A thin plastic top cover has to be held to a metal side plate by screws from outside, with nothing to grip behind the plate. This block is the link. Measure from the screw's axis and the plate's inner face.

- Screw: M4, countersunk in the plate, removed at each service.
- Cover: its lower edge is 8 mm above the axis. Its inner face stands about 6 mm behind the plate there, and about 7 mm behind it 22 mm higher. The cover reaches about 100 mm above that edge.
- Two blocks hold each cover, which weighs under 0.4 kg. At five times its weight, each block carries 10 N.
- Room: 12.5 mm behind the plate, where cables pass. Along the plate, 15 mm from the axis toward the cover's middle, where the chassis plate begins, and 35 mm the other way.
- Damp air up to 40 °C, and nothing that feeds a fire.
- 240 a year.

The cover's inner face leans and curves slightly, while the side plate is flat. One small block has to fit both, so I print it in flame-retardant PA12 powder, which costs nothing extra for the matching surface.

The foot is a plain box, 24 mm wide and 12 mm deep, flat against the plate. It stops 0.5 mm below the cover's edge. A 5 mm hole through it takes a melted-in M4 insert, so repeated service doesn't wear the nylon.

Above the foot, the block follows the cover's inside with 0.05 mm left for adhesive. This tongue is about 6 mm thick at the bottom and 5 mm at the top, and reaches 30 mm above the screw. It offers 24 × 22 = 528 mm² of bond. The 10 N load makes only 0.02 MPa of shear there.

Someone pulling at the cover loads the block far more, because the cover's top is 100 mm above the tongue's root. A sideways pull of 50 N there gives each block 25 N × 100 mm = 2500 N·mm. The root, 24 × 6 mm, then sees 2500 / (24 × 6² / 6) = 17 MPa, against about 45 MPa for the nylon. The bond's edge sees 25 × 89 / (24 × 22² / 6) = 1.1 MPa, where a roughened epoxy joint holds a few MPa. So the block stands a 50 N pull, but the cover must not serve as a handle.

The part in CadQuery (millimetres):

```python
"""Top cover block. Its upper part is bonded to the top cover's flank, and its foot reaches behind the side plate.

The plate's inner face is at x = 104, with the plate beyond it. The screw's axis runs along x at y = 0, z = 584, and z is up.
"""

import math
import cadquery as cq

HALF_W = 104
WALL, CROWN, CROWN_R, SEAM = 3, 4, 600, 0.5
DRAFT, DRAFT_FROM = 3, 139  # the flanks beyond that y fall away so that the covers leave their tools
BROW_ROWS = [(543, 225, 66, 181, HALF_W, 35, 30), (580, 219, 64, 172, 102, 35, 30), (610, 208, 62, 160, 100, 35, 30),
             (640, 186, 62, 140, 98, 35, 30), (670, 159, 64, 120, 95, 35, 30), (695, 132, 62, 102, 88, 30, 22)]
TOP_COVER_Z = 592
TAB_T = 9
TAB_W = 18
TOP_TAB_Z = 584
TOP_BLOCK_L = 24
TOP_BLOCK_TOP = 614
INSERT_D = 5  # M4 inserts are melted into nylon
BOND = 0.05


def blend(before, corner, after, radius):
    """Start, middle and end of the arc that rounds a corner."""
    u, v = (before - corner).normalized(), (after - corner).normalized()
    half = u.getAngle(v) / 2
    run = radius / math.tan(half)
    return corner + u * run, corner + (u + v).normalized() * (radius / math.sin(half) - radius), corner + v * run


def outline(corners, z):
    """A closed wire at height z, with corners (u, v, radius)."""
    points = [cq.Vector(c[0], c[1], 0) for c in corners]
    arcs = [blend(points[k - 1], p, points[(k + 1) % len(points)], c[2])
            for k, (p, c) in enumerate(zip(points, corners))]
    start, middle, end = arcs[0]
    wire = cq.Workplane("XY", origin=(0, 0, z)).moveTo(start.x, start.y).threePointArc(middle, end)
    for start, middle, end in arcs[1:]:
        wire = wire.lineTo(start.x, start.y).threePointArc(middle, end)
    return wire.close().val()


def both_sides(half):
    """The corners of the right half, followed by their mirror images."""
    return half + [(-c[0], *c[1:]) for c in reversed(half) if c[0]]


def both_ends(quarter):
    """The corners of an outline that is symmetric about both axes, from one quarter."""
    return both_sides([(c[0], -c[1], *c[2:]) for c in reversed(quarter)] + quarter)


def block(x, y, z):
    """A box between the given limits."""
    return cq.Workplane("XY", origin=(x[0], y[0], z[0])).box(x[1] - x[0], y[1] - y[0], z[1] - z[0], centered=False)


def plan_corners(z, nose, face, flank, half, face_r, flank_r):
    """A quarter of one section of the skin: a straight flank that ends in its draft, a slanted corner and a crowned face."""
    apex, straight = nose + CROWN_R * (1 / math.cos(math.radians(CROWN)) - 1), min(DRAFT_FROM, flank - 18)
    return [(half, straight, 60), (half - (flank - straight) * math.tan(math.radians(DRAFT)), flank, flank_r),
            (face, apex - face * math.tan(math.radians(CROWN)), face_r), (0, apex, CROWN_R)]


def plan(row):
    return outline(both_ends(plan_corners(*row)), row[0])


def inset(row, ahead, across):
    z, nose, face, flank, half, face_r, flank_r = row
    return z, nose - ahead, face - across / 2.5, flank - ahead + across / 1.7, half - across, face_r - across, flank_r - across


def brow_room(wall):
    """The room inside the upper part of the housing."""
    brow = [inset(row, wall * lean, wall) for row, lean in zip(BROW_ROWS, (1, 1.03, 1.13, 1.28, 1.34, 1.36))]
    return cq.Workplane(obj=cq.Solid.makeLoft([plan(row) for row in brow]))


xs, ys, foot = (HALF_W - TAB_T - 3, HALF_W), (-TOP_BLOCK_L / 2, TOP_BLOCK_L / 2), TOP_TAB_Z - TAB_W / 2

result = (
    block(xs, ys, (foot, TOP_BLOCK_TOP))
    .intersect(brow_room(WALL).translate((-BOND, 0, 0)))
    .union(block(xs, ys, (foot, TOP_COVER_Z - SEAM)))
    .cut(cq.Workplane("YZ", origin=(HALF_W, 0, TOP_TAB_Z)).circle(INSERT_D / 2).extrude(-(TAB_T + 3)))
)
```
